Inside the drone's foam fuselage, one upright plate on each side takes the wing's load and ties the equipment trays together. We need 6,000 a year, the same piece left and right.

Datum: y aft from the nose, z up from the boom's axis.

- The wing seat lies against its outer face. It enters with four 12 mm spigots at y 270, 296, 371 and 389, z 18.5, each 3 mm long.
- A plug's body, 27 x 10 mm, and two 5.2 mm screw bosses, 33.3 mm apart, come through round y 339, z 18.5.
- Four posts, 6.1 (along y) x 5 mm, pass through at y 264 and 383, z 4 and 33.
- Trays 3 mm thick hook in with tabs 25 mm long: one from y 250, underside z -35; two from y 305 and y 370, underside z -28.

The spars press on the spigots at y 296 and 371 with up to 90 N each, vertically. The fuselage skin below lies at z -57 near y 240 and z -42 at y 408.

The plate is flat, full of openings and made in modest numbers. Laser-cut plywood suits it: no tool to pay for, and it glues well to foam and to the trays.

At 3 mm thick it matches the spigots' length. A spar's 90 N on a 12 x 3 mm bearing area is 2.5 MPa, which plywood carries easily.

The spigot holes are 12.2 mm, and the post holes have 0.4 to 0.5 mm of play, so the spigots locate the seat and the posts don't fight them. The plug's opening is 41 x 13 mm, takes body and bosses together, and leaves 5.4 mm of wood to the nearest spar hole. The tab slots have 0.1 mm of play on each side, for glue.

The outline runs from y 238 to 408. It goes down to z -48 in front, leaving 13 mm of wood under the battery tray's slot, and rises aft with the skin. Three windows of 36 x 16 mm between the holes and the slots save weight.

The part in CadQuery (millimetres):

```python
"""Side plate."""

import cadquery as cq

PLY = 3
SIDE_PLATE = [(238, -48), (330, -48), (408, -35), (408, 41), (256, 41), (256, -8), (238, -22)]
BATTERY_TRAY_Z = -35
BATTERY_TAB = (250, 275)
BOARD_TRAY_Z = -28
BOARD_TABS = ((305, 330), (370, 395))
SPAR_YS = (296, 371)
SPAR_Z = 18.5
STUD_YS = (270, 389)
PLUG_Y = 339
LATCH_Z = 33
LATCH_LEAD = 6
LATCH_POST = (6, 5)
LATCH_POSTS = [(y - LATCH_LEAD, z) for z in (LATCH_Z, 2 * SPAR_Z - LATCH_Z) for y in STUD_YS]  # in two rows, equally far above and below the spigots' line


def rectangle(u0, u1, v0, v1):
    return [(u0, v0), (u1, v0), (u1, v1), (u0, v1)]


plate = (
    cq.Workplane("YZ")
    .polyline(SIDE_PLATE)
    .close()
    .extrude(PLY)
    .pushPoints([(y, SPAR_Z) for y in SPAR_YS + STUD_YS])
    .circle(6.1)
    .cutBlind(PLY)
    .pushPoints(LATCH_POSTS)
    .rect(LATCH_POST[0] + 0.5, LATCH_POST[1] + 0.5)
    .cutBlind(PLY)
)

plug = cq.Workplane("YZ").center(PLUG_Y, SPAR_Z).rect(41, 13).extrude(PLY).edges("|X").fillet(2)
plate = plate.cut(plug)

for (y0, y1), z in ((BATTERY_TAB, BATTERY_TRAY_Z), *((tab, BOARD_TRAY_Z) for tab in BOARD_TABS)):
    slot = (
        cq.Workplane("YZ")
        .polyline(rectangle(y0 - 0.1, y1 + 0.1, z - 0.1, z + PLY + 0.1))
        .close()
        .extrude(PLY)
    )
    plate = plate.cut(slot)

windows = (
    cq.Workplane("YZ")
    .center(332, -10)
    .rarray(46, 1, 3, 1)
    .rect(36, 16)
    .extrude(PLY)
    .edges("|X")
    .fillet(5)
)
plate = plate.cut(windows)

result = plate
```
